The back of a small robot's head must open, so that staff can reach the display's plugs and the neck's screws. This part closes it. The head's painted shell ends in a flat seam with a soft-cornered outline, about 80 mm wide and 74 mm high, and a 1.8 mm wall; the cover should carry on its curve. Four bosses inside the shell end 2.8 mm ahead of the seam, each with a 1.7 mm pilot hole, 8 mm deep, for a 2.2 × 9.5 mm screw. From the face's middle, two lie 18 mm to each side and 20.5 mm down, and two 14 mm to each side and 37 mm up. Hands press on the cover whenever the robot is lifted by its head. We build 20 robots a year.

The outside has to run on from the head without a step, so the cover is shaped as one skin with it and parted at the seam. PA12 powder printing follows that curve without a tool. It is printed with the lip down and painted together with the head, so the colours match.

A lip about 1.2 mm thick reaches 2.5 mm into the shell. It only leads the cover into the opening: at the seam it stands 0.6 to 0.8 mm clear of the shell's wall, and at its tip more. The four screws line the two edges up, with 0.15 mm of play a side in their 2.5 mm holes, and keep a pressing hand from pushing the cover off its seam. Even 100 N sideways is 25 N a screw, or 25 / (2.2 × 4) = 2.8 MPa on the plastic of its seat, and PA12 bears over 40 MPa.

Each screw has a tube that reaches forward to its boss, so tightening it presses on solid material and doesn't bend the 1.8 mm wall. The screw's seat is 4 mm thick, which leaves 5.5 mm of thread in the boss. The head sinks into a 4.8 mm bore, out of the way of fingers.

CAD program (CadQuery, mm):

```python
"""Head cover.

x and z are measured from the middle of the face, and y backward from the neck's axis; the seam lies at y = 37.
"""

import math
import cadquery as cq

SIDES = (1, -1)  # left, right
SMALL_CLEAR = 2.5
LARGE_BOSS, SMALL_HEAD_BORE = 6, 4.8
PLAY = 0.3  # a side, round printed and laser-cut seats
WALL = 1.8
HEAD_X, HEAD_MID_Y, HEAD_Y, HEAD_MID_Z, HEAD_H = 45, 5, 49, 6, 42
HEAD_ROWS = [  # they steer the skin: y, half width, bottom, top, fullness
    (-44.5, 8, -24, 24, 4),
    (-42.5, 26, -30, 28, 4.6),
    (-39, 46, -35, 33, 4.3),
    (-22, 46.5, -37, 46, 3.4),
    (5, 45, -35, 50, 3.2),
    (32, 43.5, -30, 47, 3.6),
    (47, 35, -27, 43, 3.4),
    (54, 26, -20, 30, 2.9),
    (55, 10, -5, 15, 2.4),
]
SEAM_Y, LIP_L, LIP_T = 37, 2.5, 1.4  # the rear cover
COVER_SCREWS = [(side * x, z) for x, z in ((18, -20.5), (14, 37)) for side in SIDES]
COVER_SEAT_T, COVER_TUBE_D = 4, 7.5


def steered(rows, count):
    """So many rows along the smooth curve (a cubic B-spline) that the given rows steer."""
    spans = len(rows) - 3
    knots = [0, 0, 0, *range(spans + 1), spans, spans, spans]
    out = []
    for i in range(count):
        t = i * spans / (count - 1)
        k = min(int(t), spans - 1)
        near = list(rows[k:k + 4])
        for level in (1, 2, 3):
            for j in range(3, level - 1, -1):
                f = (t - knots[k + j]) / (knots[k + j + 4 - level] - knots[k + j])
                near[j] = [a + f * (b - a) for a, b in zip(near[j - 1], near[j])]
        out.append(near[3])
    return out


def evenly(rows, count):
    """The same at even steps, so that a loft through them doesn't bulge."""
    fine = steered(rows, 600)
    run = [0]
    for a, b in zip(fine, fine[1:]):
        run.append(run[-1] + math.dist(a[:4], b[:4]))
    out = []
    for s in (run[-1] * i / (count - 1) for i in range(count - 1)):
        k = max(i for i, length in enumerate(run) if length <= s)
        out.append([a + (s - run[k]) / (run[k + 1] - run[k]) * (b - a) for a, b in zip(fine[k], fine[k + 1])])
    return [*out, fine[-1]]


def head_outline(row, wall=0):
    y, half, low, high, n = row
    points = []
    for angle in range(-90, 270, 9):
        c, s = math.cos(math.radians(angle)), math.sin(math.radians(angle))
        r = (abs(c) ** n + abs(s) ** n) ** (-1 / n)
        x, z = half * r * c, (low + high) / 2 + (high - low) / 2 * r * s
        points.append(cq.Vector(
            x * (1 - wall / HEAD_X),
            y - (y - HEAD_MID_Y) * wall / HEAD_Y,
            z - (z - HEAD_MID_Z) * wall / HEAD_H,
        ))
    edge = cq.Edge.makeSpline(points, periodic=True, parameters=list(range(len(points) + 1)))
    return cq.Wire.assembleEdges([edge])


def head_skin(wall=0):
    """The head as one loft; with a wall, the room inside it."""
    return cq.Workplane(obj=cq.Solid.makeLoft([head_outline(row, wall) for row in evenly(HEAD_ROWS, 30)]))


def at_screws(diameter, y, length):
    """Cylinders on the cover's screws, from y backward."""
    return cq.Workplane("XZ", origin=(0, y, 0)).pushPoints(COVER_SCREWS).circle(diameter / 2).extrude(-length)


# the head's wall behind the seam, with the screws' tubes
room = head_skin(WALL).cut(at_screws(COVER_TUBE_D, SEAM_Y + PLAY, HEAD_Y))
behind_seam = cq.Workplane("XZ", origin=(0, SEAM_Y, 0)).rect(4 * HEAD_X, 4 * HEAD_H).extrude(-HEAD_Y)
shell = head_skin().intersect(behind_seam).cut(room)

# the lip that enters the shell
mouth = min(steered(HEAD_ROWS, 600), key=lambda row: abs(row[0] - SEAM_Y - WALL))
rims = [head_outline(mouth, wall) for wall in (WALL + 2 * PLAY, WALL + 2 * PLAY + LIP_T)]
rims = [rim.translate(cq.Vector(0, SEAM_Y - LIP_L - rim.startPoint().y, 0)) for rim in rims]
lip = cq.Workplane(obj=cq.Solid.extrudeLinear(rims[0], [rims[1]], cq.Vector(0, 3 * LIP_L, 0)))
lip = lip.intersect(head_skin(WALL / 2))

tube_y = SEAM_Y - LIP_L - PLAY
result = (
    lip.union(shell)
    .union(at_screws(LARGE_BOSS, tube_y, 2 * LIP_L))
    .cut(at_screws(SMALL_CLEAR, tube_y, HEAD_Y))
    .cut(at_screws(SMALL_HEAD_BORE, tube_y + COVER_SEAT_T, HEAD_Y))
)
```
